The open seat shell of a small aircraft is glued up from sections, and this one is its left rear corner, two a year. With x forward from the middle of the rotor pattern, y to the left of the centre line and z up from the floor, it meets its mirror twin at y = 0, the hip section at x = −250 mm, where the shell is about 762 mm high and 312 mm half-wide at the top, and the back section at z = 767 mm, where the back is about 264 mm half-wide. One M6 bolt holds it from below to a bracket whose top is at z = 480 mm, at x = −348, y = 362 mm; a hoop leg of 50 × 25 mm runs up inside it, from x = −325 to −275 mm, with its middle about 110 to 125 mm from the centre line, and a helper may lean on it with 200 N.

A double-curved corner at two a year is a job for printing, so I make it in PA12 and paint it. The skin is 2.5 mm. It needs no inner structure across the middle, which leaves the way free for the hoop.

Thin edges can't be glued end to end, so each of the three cuts carries an inner rib, 3 mm thick and 12 mm high. The ribs give the glue a flat face and keep the edges true.

The lower edge sweeps up toward the tail and ends in a flange that stiffens it, 5 mm thick measured upright and a little under 4 mm square to its face where it is steepest. At the bolt this edge is well above the bracket, so a 20 mm boss reaches down from it to z = 480 mm. The boss is 48 mm long with a 6.6 mm hole, and the nut stands in the open on its top, at z = 528 mm. Nylon creeps under load, so the bolt is only drawn snug against a lock nut.

The model, in build123d:

```python
"""Tail left."""

import math
from functools import cache
from itertools import pairwise
from build123d import *

MID = 405
SIDES = (-1, 1)
BAR = 40
TOP = MID + BAR / 2
DECK_T = 2
DECK = TOP + DECK_T
SIDE_TOP = 622
SEAT_WALL, BUCKET_WALL = 2.5, 3.5  # the bucket bears the pilot
SEAT_RIB_H, SEAT_RIB_T, SEAT_FLANGE_T = 12, 3, 5
HIP_RIBS_X = (-180, -140, -100)  # under the sitter, they stand on the deck
WALL_TOP, HULL_BASE = 762, 400
HULL = [(-490, 520, 170, 225), (-455, 600, 215, 275), (-400, 675, 262, 318), (-340, 728, 293, 345), (-260, WALL_TOP, 312, 356), (-150, WALL_TOP, 319, 358),
        (0, WALL_TOP, 320, 356),
        (150, WALL_TOP, 320, 342), (300, WALL_TOP, 320, 332), (500, WALL_TOP, 320, 330), (545, 752, 319, 329), (580, 716, 317, 326), (602, 660, 312, 321),
        (610, 600, 308, 316)]  # x, top, half width at the top and at the base
BACK = [(HULL_BASE, -590, -190, -70, 272), (590, -516, -200, -92, 272), (660, -478, -203, -102, 270), (720, -447, -206, -114, 268),
        (780, -426, -210, -128, 263), (970, -394, -228, -190, 243),
        (1130, -372, -246, -226, 229), (1195, -366, -251, -234, 214), (1232, -365, -253, -242, 160), (1268, -365, -254, -248, 122),
        (1400, -365, -256, -251, 114), (1480, -362, -261, -257, 105),
        (1540, -350, -270, -267, 84), (1580, -332, -286, -284, 44)]  # z, rear, backrest, front of the bolsters, half width
PAN = [(-230, DECK + 17), (10, DECK + 17), (290, 636), (660, 427)]  # the floor of the bucket rises under the thighs and falls under the calves
PAN_BEND_R, PAN_CREST_R, PAN_HALF_W, PAN_COVE_R = 160, 110, 256, 28
HEM, HEM_Z = [(-560, 648), (-457, 566), (-348, 515), (-244, 489), (-150, 483), (-68, 486), (25, 507), (141, 574), (240, 618), (310, 626)], 626
BRIM = [(-546, 0), (-543, 130), (-528, 230), (-457, 330), (-348, 374), (-244, 378), (-68, 378), (141, 366), (300, 357), (480, 356), (575, 352)]
NOSE = (614, 318)
SCOOP, SCOOP_FLOOR = [(-90, 535), (262, 652), (-90, 696)], (307, 0.1)
SEAMS_X, SEAMS_Z = (-250, -36, 281), (767, 1020, 1268)  # the seams at x = -250, z = 1020 and y = 0 suit the printer
BRACKET_TOP = 480
SEAT_BOLTS = [(-348, 362, BRACKET_TOP, 528), (-68, 362, BRACKET_TOP, 494), (330, 341, SIDE_TOP, 633), (565, 339, SIDE_TOP, 633)]  # x, y, underside and top of the boss
CLEAR = {3: 3.4, 4: 4.5, 5: 5.5, 6: 6.6, 8: 9, 10: 10.5}


def block(xs, ys, zs):
    return Solid.make_box(abs(xs[1] - xs[0]), abs(ys[1] - ys[0]), abs(zs[1] - zs[0]), Plane((min(xs), min(ys), min(zs))))


def rod(d, start, way, length):
    return Solid.make_cylinder(d / 2, length, Plane(start, z_dir=way))


def outline(points, radius=0, plane=Plane.XY):
    """A polygon on a plane, with rounded corners."""
    face = Face(Wire.make_polygon([(u, v, 0) for u, v in points]))
    if face.normal_at().Z < 0:
        face = Face(Wire.make_polygon([(u, v, 0) for u, v in reversed(points)]))
    return plane * (face.fillet_2d(radius, face.vertices()) if radius else face)


def evenly(rows, count):
    """Rows at even steps, on curves that pass through the given ones and never overshoot them."""
    steps = [math.hypot(b[0] - a[0], max(abs(v - u) for u, v in zip(a[1:], b[1:]))) for a, b in pairwise(rows)]
    rates = [[(v - u) / h for u, v in zip(a, b)] for (a, b), h in zip(pairwise(rows), steps)]
    slopes = [rates[0], *([2 * p * q / (p + q) if p * q > 0 else 0 for p, q in zip(a, b)] for a, b in pairwise(rates)), rates[-1]]
    out = []
    for i in range(count):
        s, k = i * sum(steps) / (count - 1), 0
        while k < len(steps) - 1 and s > steps[k]:
            s, k = s - steps[k], k + 1
        t, h = s / steps[k], steps[k]
        out.append([(1 + 2 * t) * (1 - t) ** 2 * a + t * (1 - t) ** 2 * h * p + t * t * (3 - 2 * t) * b + t * t * (t - 1) * h * q
                    for a, b, p, q in zip(rows[k], rows[k + 1], slopes[k], slopes[k + 1])])
    return out


def edge_normals(corners):
    return [Vector(a.Y - b.Y, b.X - a.X).normalized() for a, b in pairwise(corners + corners[:1])]


def inset(corners, depths):
    """An anticlockwise polygon with each edge moved inward by its own depth."""
    normals, out = edge_normals(corners), []
    for k, corner in enumerate(corners):
        m, n, a, b = normals[k - 1], normals[k], depths[k - 1], depths[k]
        cross = m.X * n.Y - m.Y * n.X
        out.append(corner + Vector(a * n.Y - b * m.Y, b * m.X - a * n.X) / cross)
    return out


def blended(corners, reach):
    """A closed wire round a polygon whose corners are blended over that reach."""
    bends = []
    for k, corner in enumerate(corners):
        ways = [other - corner for other in (corners[k - 1], corners[(k + 1) % len(corners)])]
        before, after = (corner + way.normalized() * (reach * way.length / math.hypot(way.length, reach / 0.46)) for way in ways)
        bends.append((before, corner, after))
    return Wire([edge for bend, following in pairwise(bends + bends[:1]) for edge in (Edge.make_bezier(*bend), Edge.make_line(bend[2], following[0]))])


def lofted(stations, polygons, plane, reach, wall, rib):
    """A smooth solid through polygons along a plane's normal, or the room inside its wall and ribs."""
    wires = []
    for k, corners in enumerate(polygons):
        i, j = max(k - 1, 0), min(k + 1, len(polygons) - 1)
        slopes = [(b - a).dot(n) / (stations[j] - stations[i]) for a, b, n in zip(polygons[i], polygons[j], edge_normals(corners))]
        inner = inset(corners, [wall * math.hypot(1, slope) + rib for slope in slopes])
        wires.append(plane.offset(stations[k]) * blended(inner, max(reach - wall - rib, 6)))
    return Solid.make_loft(wires)


def hull(wall, rib):
    rows = evenly(HULL, 36)
    base = HULL_BASE - 6 * wall - 2 * rib
    polygons = [[Vector(-low, base), Vector(low, base), Vector(high, top), Vector(-high, top)] for _, top, high, low in rows]
    return lofted([row[0] for row in rows], polygons, Plane.YZ, 24, wall, rib)


def backrest(wall, rib):
    rows, polygons = evenly(BACK, 40), []
    rows = [row for row in rows if row[0] < SEAMS_Z[2] + 80] if rib else rows
    rows[-1][0] -= wall
    for _, rear, face, bolster, w in rows:
        half = [(bolster + 0.02 * w if rib else face, 0.5 * w), (bolster, 0.8 * w), (bolster - 0.03 * w, w), (rear + 0.17 * w, w), (rear, 0.7 * w)]
        half = [(face, w), *half[3:]] if rib else half
        polygons.append([Vector(x, -y) for x, y in reversed(half)] + [Vector(x, y) for x, y in half])
    return lofted([row[0] for row in rows], polygons, Plane.XY, 36, wall, rib)


def cockpit(grow):
    """The bucket, or the bucket with a wall round it."""
    x0, x3 = PAN[0][0], PAN[-1][0]
    floor = inset([Vector(p) for p in (*PAN, (x3, 900), (x0, 900))], [-grow] * 3 + [0] * 3)
    with BuildPart() as room:
        with BuildSketch(Plane.XZ) as side:
            add(outline([(p.X, p.Y) for p in floor]))
            fillet(side.vertices().sort_by_distance(floor[1])[0], PAN_BEND_R + grow)
            fillet(side.vertices().sort_by_distance(floor[2])[0], PAN_CREST_R - grow)
        extrude(amount=PAN_HALF_W + grow, both=True)
        fillet([e for e in room.edges() if abs(e.center().Y) > PAN_HALF_W - 1 and x0 + 1 < e.center().X < x3 - 1 and e.center().Z < 800], PAN_COVE_R + grow)
        flare, lip = PAN_HALF_W + grow, WALL_TOP - 9 - 0.4 * grow
        extrude(outline([(-flare + 5, lip - 5), (flare - 5, lip - 5), (flare + 14, lip + 14), (-flare - 14, lip + 14)], plane=Plane.YZ.offset(-160)),
                amount=x3 + 150)
    return room.part


def scoop(grow):
    """The wedge-shaped dent in the right wall."""
    depth, lean = SCOOP_FLOOR
    tip_x, tip_z = SCOOP[1]
    floor = Plane((tip_x, -depth + grow, tip_z), x_dir=(1, lean, 0), z_dir=(lean, -1, lean))
    corners = [Vector(x - tip_x, z - tip_z) for x, z in SCOOP]
    wires = [floor.offset(rise) * blended(inset(corners, [-0.8 * rise - grow] * 3), 30) for rise in (0, 30)]
    return Solid.make_loft(wires, ruled=True)


def below_hem(lift):
    with BuildSketch(Plane.XZ.offset(-500)) as side:
        with BuildLine():
            Spline(*[(x, z + lift) for x, z in HEM], tangents=[(1, -0.85), (1, 0)])
            Polyline((HEM[-1][0], HEM_Z + lift), (700, HEM_Z + lift), (700, 300), (-700, 300), (-700, HEM[0][1] + lift), (HEM[0][0], HEM[0][1] + lift))
        make_face()
    return Solid.extrude(side.sketch.face(), (0, -1000, 0))


def seat_body(wall=0.0, bucket=0.0, rib=0.0):
    with BuildPart() as body:
        add(hull(wall, rib))
        add(cockpit(bucket + rib), mode=Mode.SUBTRACT)
        add([scoop(wall + rib), scoop(wall + rib).mirror(Plane.XZ)], mode=Mode.SUBTRACT)
        add(backrest(wall, rib))
    return body.part


@cache
def seat_bodies():
    """The seat as a solid with its flange, the room inside its skin, and the room inside its ribs."""
    with BuildPart() as brim:
        with BuildSketch(Plane.XY.offset(HULL_BASE)):
            with BuildLine():
                Spline(*[(x, -y) for x, y in BRIM[:0:-1]], *BRIM)
                for way in SIDES:
                    RadiusArc((BRIM[-1][0], way * BRIM[-1][1]), (NOSE[0], way * NOSE[1]), way * 42)
                Line((NOSE[0], -NOSE[1]), NOSE)
            make_face()
        extrude(amount=300)
        add(below_hem(SEAT_FLANGE_T), mode=Mode.INTERSECT)
        add(block((PAN[0][0] - 30, NOSE[0] - 60), (-PAN_HALF_W - 30, PAN_HALF_W + 30), (300, 800)), mode=Mode.SUBTRACT)
        add(block((0, PAN[-1][0]), (-PAN_HALF_W - BUCKET_WALL / 2, PAN_HALF_W + BUCKET_WALL / 2), (300, 800)), mode=Mode.SUBTRACT)
    bucket = block((PAN[0][0] - 10, PAN[-1][0]), (-PAN_HALF_W - 22, PAN_HALF_W + 22), (DECK, 800))
    with BuildPart() as solid:
        add(seat_body())
        add(brim.part)
        add(below_hem(0) - bucket, mode=Mode.SUBTRACT)
    return solid.part, seat_body(SEAT_WALL, BUCKET_WALL), seat_body(SEAT_WALL, BUCKET_WALL, SEAT_RIB_H)


def seat_section(xs, ys, zs, ribs=True):
    """What lies in that box, with a rib at each cut and a double one at each further place along x or z."""
    solid, room, core = seat_bodies()
    with BuildPart() as section:
        add(solid & block((xs[0], xs[-1]), ys, (zs[0], zs[-1])))
        for bay in pairwise(xs):
            for storey in pairwise(zs):
                add(room & block(*[(a + SEAT_RIB_T, b - SEAT_RIB_T) for a, b in (bay, ys, storey)]), mode=Mode.SUBTRACT)
        if ribs:
            add(core, mode=Mode.SUBTRACT)
    return section.part


def tub_section(k):
    """The right half of the k-th section of the tub, from the tail, with its bolt bosses."""
    xs = (-700, *SEAMS_X, 700)[k:k + 2]
    with BuildPart() as section:
        add(seat_section((xs[0], *(x for x in HIP_RIBS_X if xs[0] < x < xs[1]), xs[1]), (-500, 0), (300, SEAMS_Z[0])))
        for x, y, under, top in SEAT_BOLTS:
            if xs[0] < x < xs[1]:
                add(rod(20, (x, -y, under), (0, 0, 1), top - under))
                add([rod(CLEAR[6], (x, -y, under - 1), (0, 0, 1), 60), rod(14, (x, -y, top), (0, 0, 1), 30)], mode=Mode.SUBTRACT)
    return section.part


@cache
def make_tail_right():
    return tub_section(0)


part = make_tail_right()

with BuildPart() as other:
    add(part.mirror(Plane.XZ))

result = other.part
```
